A cable conduit loops past a robot's elbow and has to be held clear of the housing. The holder starts from an upright pad on the housing's right side, with two M6 threads 26 mm apart on a level line. Their midpoint is the datum.

The conduit's saddle clamp must sit 38 mm above the datum, 59 mm out from the pad's face and 30 mm toward the rear. Its seat faces up and rises outward at 16° from level. The clamp has two holes for M6 screws, 60 mm apart, on a line that runs outward and rearward at 45° across the seat. Its screws enter from above, and it holds the conduit's middle 19 mm off the seat.

Under a metre of conduit with its cables, some 2 kg, swings between this clamp and the last one. Allow 150 N in any direction. Oil mist, indoors. One per robot, 400 robots a year.

One fold turns an upright pad into a nearly level seat, so I cut the blank by laser from 6 mm mild steel and bend it once, by 74°, at a 6 mm radius. A welded angle would need a jig for the same result.

The leg is 48 x 30 mm with two clearance holes for the pad. The shelf leaves the bend at full width and then slants rearward to where the clamp belongs. Its outline follows the diagonal line of the clamp's feet, so no metal is carried that the conduit does not use.

The clamp's holes are tapped straight through the sheet. Six millimetres gives M6 a full diameter of thread, so no nuts have to be held from below.

The weakest place is the leg across its two holes: 150 N × 77 mm, up to the conduit's middle, over a section of 34.8 x 6 mm is about 55 MPa, far below the steel's 235. The bracket is powder-coated against the mist.

CAD program (FreeCAD, mm):

```python
"""Clamp bracket. The origin is the datum, on the pad's face; x runs forward, y up and z out from the pad. The clamp's seat is the shelf's upper face, toward +y, which fold_plane calls the underside."""

import math
import FreeCAD as App
import Part
from FreeCAD import Vector

CLEAR = {3: 3.4, 4: 4.5, 5: 5.5, 6: 6.6, 8: 9, 10: 11, 12: 13.5, 16: 17.5}


def polar(radius, angle, centre=(0, 0)):
    return centre[0] + radius * math.cos(math.radians(angle)), centre[1] + radius * math.sin(math.radians(angle))


def outline(*points):
    """A closed face through corners (u, v), or (u, v, radius) where they are rounded."""
    corners = [Vector(p[0], p[1], 0) for p in points]
    arcs, ends = [], []
    for i, p in enumerate(points):
        corner = corners[i]
        if len(p) == 2:
            arcs.append(None)
            ends.append((corner, corner))
            continue
        radius = p[2]
        back = (corners[i - 1] - corner).normalize()
        ahead = (corners[(i + 1) % len(corners)] - corner).normalize()
        half = back.getAngle(ahead) / 2
        start = corner + back * (radius / math.tan(half))
        end = corner + ahead * (radius / math.tan(half))
        middle = corner + (back + ahead).normalize() * (radius / math.sin(half) - radius)
        arcs.append(Part.Arc(start, middle, end).toShape())
        ends.append((start, end))
    edges = []
    for i, arc in enumerate(arcs):
        if arc:
            edges.append(arc)
        edges.append(Part.LineSegment(ends[i][1], ends[(i + 1) % len(ends)][0]).toShape())
    return Part.Face(Part.Wire(edges))


CLAMP_SCREW = 6
CLAMP_SPAN = 60
CLAMP_PAD_HOLES = [(-13, 0), (13, 0)]

SHEET_T, BEND_R = 6, 6


def fold_plane(a, b, angle):
    """The underside of a flange; its x runs back along the edge, from b to a."""
    flat = App.Placement(b, App.Rotation(Vector(1, 0, 0), a - b))
    hinge = App.Placement(Vector(0, 0, BEND_R + SHEET_T), App.Rotation(Vector(1, 0, 0), angle))
    flange = flat * hinge * App.Placement(Vector(0, 0, -BEND_R - SHEET_T), App.Rotation())
    return flange, flat


def folded(a, b, angle, blank):
    """A flange, folded up along the edge from a to b of its parent, which lies to the left. Its blank has u along that edge and v outward."""
    flange, flat = fold_plane(a, b, angle)
    length = (b - a).Length
    section = Part.Face(Part.makePolygon([
        Vector(0, 0, 0), Vector(length, 0, 0), Vector(length, 0, SHEET_T), Vector(0, 0, SHEET_T), Vector(0, 0, 0)]))
    bend = section.revolve(Vector(0, 0, BEND_R + SHEET_T), Vector(1, 0, 0), angle)
    sheet = blank.extrude(Vector(0, 0, SHEET_T))
    return [bend.transformed(flat.toMatrix()), sheet.transformed(flange.toMatrix())]


SHELF_ANGLE = 74
SHELF_CLAMP = (-6, 52)
SHELF_FEET = [polar(CLAMP_SPAN / 2, a, SHELF_CLAMP) for a in (-45, 135)]
SHELF_EDGE = Vector(24, 12, 0), Vector(-24, 12, 0)

leg = outline((-24, -18, 4), (24, -18, 4), (24, 12), (-24, 12))
shelf = outline((0, 0), (48, 0), (48, 26, 8), (-14, 86, 10), (-34, 86, 10), (-42, 68, 10), (0, 18))

SHELF = fold_plane(*SHELF_EDGE, SHELF_ANGLE)[0]
LEG_BOLTS = [Part.makeCylinder(CLEAR[6] / 2, SHEET_T + 2, Vector(x, y, -1)) for x, y in CLAMP_PAD_HOLES]
SHELF_TAPS = [
    Part.makeCylinder(CLAMP_SCREW / 2, SHEET_T + 2, Vector(u, v, -1)).transformed(SHELF.toMatrix())
    for u, v in SHELF_FEET
]

part = leg.extrude(Vector(0, 0, SHEET_T))
part = part.multiFuse(folded(*SHELF_EDGE, SHELF_ANGLE, shelf)).removeSplitter()
for hole in LEG_BOLTS + SHELF_TAPS:
    part = part.cut(hole)

result = part
Part.show(result)
```
